The condenser of a benchtop chiller has to give 600 W to 0.05 m³/s of air, which warms by 10 K, while propane condenses in its tubes at no more than 60 °C in a room at 32 °C; this part spreads the heat from the tubes to the air. Twenty level runs of copper tube, 7 mm outside, cross the 130.2 mm between two upright end plates, in two upright rows 25 mm apart with ten runs each at a pitch of 25 mm. Two 120 mm fans, one above the other and 241 mm high together, draw the air through from front to back, 57 mm of depth is free between the compressor and the fans' shroud, and 2,000 are needed a year.

Air takes up heat poorly, so the job is to give it surface. I use 66 plates of 250 x 43 mm at a pitch of 2 mm, which fill the width between the end plates. Less the tube holes, both faces come to 66 x 2 x 0.01 = 1.3 m². The air averages 37 °C, 23 K below the propane, so each square metre must pass 600 / (1.3 x 23) = 20 W/K. Moving air between fins should reach that, which is to be tested. Half as many fins would need twice as much.

The height of 250 mm covers both fans and all ten tubes. Through that face the air moves at 0.05 / (0.25 x 0.13) = 1.5 m/s, with 1.8 mm free between fins.

Nearly pure aluminium, 0.2 mm thick, conducts well and lets a fin press draw a collar round each 7 mm hole. The collars grip the tubes over the whole length and also space the fins, so no other spacers are needed. The last plate gets plain holes: with collars too, it would bring the stack to 66 x 2 = 132 mm, 1.8 mm too long for the end plates.

The model, in CadQuery:

```python
"""Fin stack, drawn lying down: Z runs along the tubes from the left end plate's inner face, X points up in the chiller and Y to its front."""

import cadquery as cq

HAIRPIN_TUBE = (7, 0.4)
FIN = (250, 43)
FIN_T = 0.2
FIN_PITCH = 2
FIN_COUNT = 66
TUBE_PITCH = 25
TUBE_COUNT = 10
FIN_X = ((FIN_COUNT - 1) * FIN_PITCH + FIN_T) / 2

length = 2 * FIN_X
fins = (
    cq.Workplane("XY")
    .pushPoints([(0, 0, k * FIN_PITCH) for k in range(FIN_COUNT)])
    .box(*FIN, FIN_T, centered=(True, True, False))
)
tubes = cq.Workplane("XY").rarray(TUBE_PITCH, TUBE_PITCH, TUBE_COUNT, 2)
collars = tubes.circle(HAIRPIN_TUBE[0] / 2 + FIN_T).extrude(length)
bores = tubes.circle(HAIRPIN_TUBE[0] / 2).extrude(length)

result = fins.union(collars).cut(bores)
```
